The body of an overhead busway, 2,834 mm long. Sizes in mm, x from the centreline, z from the underside.
- Five insulated poles slide in endwise, from x -37.5 to 46.5 at 21 pitch: 10.5 wide, tops at z 42.9, resting on fins 15.4 x 1.2 with undersides at z 12.8 (last pole 0.3 lower).
- A fault pushes a pole sideways with 8 kN/m.
- Hanger T-slot on top: mouth 42, inside 66 x 5. An earthing nut, body 44 x 26, sits in each end; its two M6 bolts come down at x ±14.5, 13.3 from the end.
- Box catches: side grooves 12 high, 9.5 deep, centred at z 26.5.
- End caps: ST4.8 screws at x ±59, z 26.5.
- M5 earth screws at x 46.5, 65 from each end, draw lugs up to z 43.5.
- Snap-in covers 121.4 wide; hooks catch at x ±61, z 13.5.
- Joint cover: cross slots 6 wide, 42 from each end.
- Drips stay out.
- 10,000 a year.

Nearly every interface runs the full length, so this is an aluminium extrusion, and only places near its ends need milling and drilling.

Each pole gets a channel 11.7 mm wide, 0.6 mm of play a side, with a groove for its fins. The dividers between are hollow, with 2 mm walls 27 mm high. They hang from the roof alone, so their two walls sway together, and at 8 N/mm the loaded one sees about 80 MPa where it meets the roof. 6063-T6 yields at 170 MPa or more, so solid dividers would only add mass.

The roof is 3.5 mm thick with its underside at z 43.5, where the lugs bear. The earth faces are masked from the powder coat, because paint would insulate them.

The screw ports are 4.2 mm across and open into the side grooves through a slit, so the die needs no thin closed core there. Gutters 5 mm deep beside the rails catch drips, and four 4 mm holes drain them into the side grooves.

At each end the T-slot's mouth is widened to 44.6 mm for 27.2 mm. The step at its end stops the earthing nut from sliding inward.

CAD program (build123d, mm):

```python
"""Housing."""

from build123d import *

LENGTH, WIDTH, HEIGHT = 3000, 145, 54
BLADE_OUT, FLANGE = 78, 5  # blade tip to the end block's flange; that flange's thickness
HOUSING_L = LENGTH - 2 * (BLADE_OUT + FLANGE)
END = HOUSING_L / 2
SIDES = (-1, 1)
ON_BASE = (Align.CENTER, Align.MIN)
PITCH, POLE_OFFSET = 21, 4.5
POLES = [POLE_OFFSET + PITCH * i for i in range(-2, 3)]
*LIVE_X, EARTH_X = POLES  # in the order N, L1, L2, L3, PE
DIVIDERS = [x - PITCH / 2 for x in POLES]
STRIP = 2
GAP = 3.5
BAR_W, BAR_H, BAR_Z = GAP + 2 * STRIP, 27, 14
SLEEVE_WALL = 1.2
SLEEVE_PLAY = 0.3
HEADROOM = 0.4  # more play over a conductor's back than beside its cheeks
SLEEVE_W, SLEEVE_H = BAR_W + 2 * (SLEEVE_PLAY + SLEEVE_WALL), BAR_H + HEADROOM + SLEEVE_PLAY + SLEEVE_WALL
FIN_W = 15.4
DECK, CHAMFER, CORNER_R = 47, 6, 0.5
SHOULDER = DECK - CHAMFER
RAIL = [(43.5, DECK), (41.5, 50), (38.5, 50), (35, HEIGHT)]  # outer flank of a hanger rail
RAIL_MOUTH, RAIL_LIP = 42, 2
RAIL_SLOT = 66
GUTTER_X, GUTTER_W, GUTTER_DEPTH = 60, 6.5, 5
WEEP_D, WEEP_Y = 4, 1200  # the gutters drain into the side grooves
WEEPS = [(side * GUTTER_X, end * WEEP_Y, DECK - GUTTER_DEPTH) for side in SIDES for end in SIDES]
GROOVE_W, GROOVE_DEPTH = 12, 9.5  # side grooves for the tap-off's catches
PORT_X, PORT_Z, PILOT, PORT_SLIT = 59, 26.5, 4.2, 2.2  # screw ports for ISO 1478 ST4.8
CROSS_Y, CROSS_W = END - 42, 6  # slots across the rails drain them and take the joint's cover
WALL, SLIDE_PLAY = 2, 0.6  # the play on each side covers two profiles' tolerances and the powder
CHANNEL_W, ROOF = SLEEVE_W + 2 * SLIDE_PLAY, BAR_Z + SLEEVE_H + SLIDE_PLAY
RECESS_W, RECESS_H, PRY_REBATE = 122, 10.5, 3.5  # underside
CATCH, CATCH_Z, CATCH_TOP = 1.5, 13.5, 18.5  # grooves for the slot covers' hooks
SCREW_HOLE = 5.5
EARTH_Y, SPOT_D = END - 65, 10.5
EARTH_SLEEVE_Z = BAR_Z - 0.3  # the earth sleeves hang lower, so that the lugs slide in clear of the roof
PAD_L = 26
PAD_W = 44
PAD_HOLES = 29
PAD_PLAY = 0.3
PAD_Y = END - PAD_PLAY - PAD_L / 2
PAD_SEAT_W, PAD_SEAT_L = PAD_W + 2 * PAD_PLAY, PAD_L + 4 * PAD_PLAY
PAD_R = 1.5
RELIEF_D, RELIEF_DEPTH = 9, 1.5  # room under the bolts' tips
RELIEFS = [(side * PAD_HOLES / 2, end * PAD_Y) for side in SIDES for end in SIDES]


def housing_section():
    side, recess = WIDTH / 2, RECESS_W / 2
    skin, floor = side - WALL, side - GROOVE_DEPTH
    inner = EARTH_X + CHANNEL_W / 2 + WALL
    fin = EARTH_X + FIN_W / 2 + SLIDE_PLAY + WALL
    over_port, under_gutter = PORT_Z + PILOT / 2 + WALL, DECK - GUTTER_DEPTH - WALL
    with BuildSketch() as section:
        Polygon((0, RECESS_H), (fin, RECESS_H), (fin, CATCH_TOP), (recess + CATCH, CATCH_TOP), (recess + CATCH, CATCH_Z),
                (recess, CATCH_Z), (recess, PRY_REBATE), (recess + PRY_REBATE, PRY_REBATE), (recess + PRY_REBATE, 0),
                (side - CHAMFER, 0), (side, CHAMFER), (side, SHOULDER), (side - CHAMFER, DECK), *RAIL, (0, HEIGHT), align=None)
        with Locations((side, PORT_Z)):
            Rectangle(2 * GROOVE_DEPTH, GROOVE_W, mode=Mode.SUBTRACT)
        with Locations((GUTTER_X, DECK)):
            Rectangle(GUTTER_W, 2 * GUTTER_DEPTH, mode=Mode.SUBTRACT)
        # the groove goes on under the gutter, over a floor that sheds water; the jaw below it is hollow
        Polygon((inner, over_port + WALL / 2), (floor, over_port), (skin, over_port), (skin, under_gutter),
                (inner, under_gutter), align=None, mode=Mode.SUBTRACT)
        with Locations((skin, CATCH_TOP)):
            Rectangle(skin - recess - CATCH - WALL, CATCH_TOP - CHAMFER - WALL / 2, align=Align.MAX, mode=Mode.SUBTRACT)
        with Locations((PORT_X, PORT_Z)):
            Circle(PILOT / 2, mode=Mode.SUBTRACT)
            Rectangle(GROOVE_DEPTH, PORT_SLIT, align=(Align.MIN, Align.CENTER), mode=Mode.SUBTRACT)
        mirror(about=Plane.YZ)
        with Locations((0, DECK)):  # T-slot for hangers and earth pads
            Rectangle(RAIL_MOUTH, HEIGHT - DECK, align=ON_BASE, mode=Mode.SUBTRACT)
            Rectangle(RAIL_SLOT, HEIGHT - DECK - RAIL_LIP, align=ON_BASE, mode=Mode.SUBTRACT)
        # a channel for each pole, grooves for its sleeve's top fins, hollow dividers
        with Locations([(x, 0) for x in POLES]):
            Rectangle(CHANNEL_W, ROOF, align=ON_BASE, mode=Mode.SUBTRACT)
        with Locations([(x, BAR_Z - SLEEVE_WALL) for x in LIVE_X] + [(EARTH_X, EARTH_SLEEVE_Z - SLEEVE_WALL)]):
            Rectangle(FIN_W + 2 * SLIDE_PLAY, SLEEVE_WALL + SLIDE_PLAY, align=ON_BASE, mode=Mode.SUBTRACT)
        with Locations([(x, BAR_Z + SLIDE_PLAY + WALL) for x in DIVIDERS]):
            Rectangle(PITCH - CHANNEL_W - 2 * WALL, ROOF - BAR_Z - SLIDE_PLAY - WALL, align=ON_BASE, mode=Mode.SUBTRACT)
        with Locations((POLE_OFFSET - fin, 0)):  # evens the wall beside the neutral
            Rectangle(2 * POLE_OFFSET, BAR_Z + SLIDE_PLAY, align=ON_BASE, mode=Mode.SUBTRACT)
        fillet(section.vertices(), CORNER_R)
    return section.sketch


with BuildPart() as housing:
    with BuildSketch(Plane.XZ):
        add(housing_section())
    extrude(amount=END, both=True)
    with BuildSketch(Plane.XY.offset(DECK)):  # cross slots, and seats for the earth pads and earth screws
        with GridLocations(0, 2 * CROSS_Y, 1, 2):
            Rectangle(WIDTH, CROSS_W)
        with GridLocations(0, HOUSING_L, 1, 2):
            RectangleRounded(PAD_SEAT_W, 2 * PAD_SEAT_L, PAD_R)
        with Locations([(EARTH_X, side * EARTH_Y) for side in SIDES]):
            Circle(SPOT_D / 2)
    extrude(amount=HEIGHT - DECK, mode=Mode.SUBTRACT)
    with Locations([(EARTH_X, side * EARTH_Y, DECK) for side in SIDES]):
        Hole(SCREW_HOLE / 2, DECK - ROOF)
    with Locations([(x, y, DECK) for x, y in RELIEFS]):
        Hole(RELIEF_D / 2, RELIEF_DEPTH)
    with Locations(WEEPS):
        Hole(WEEP_D / 2, WALL)

result = housing.part
```
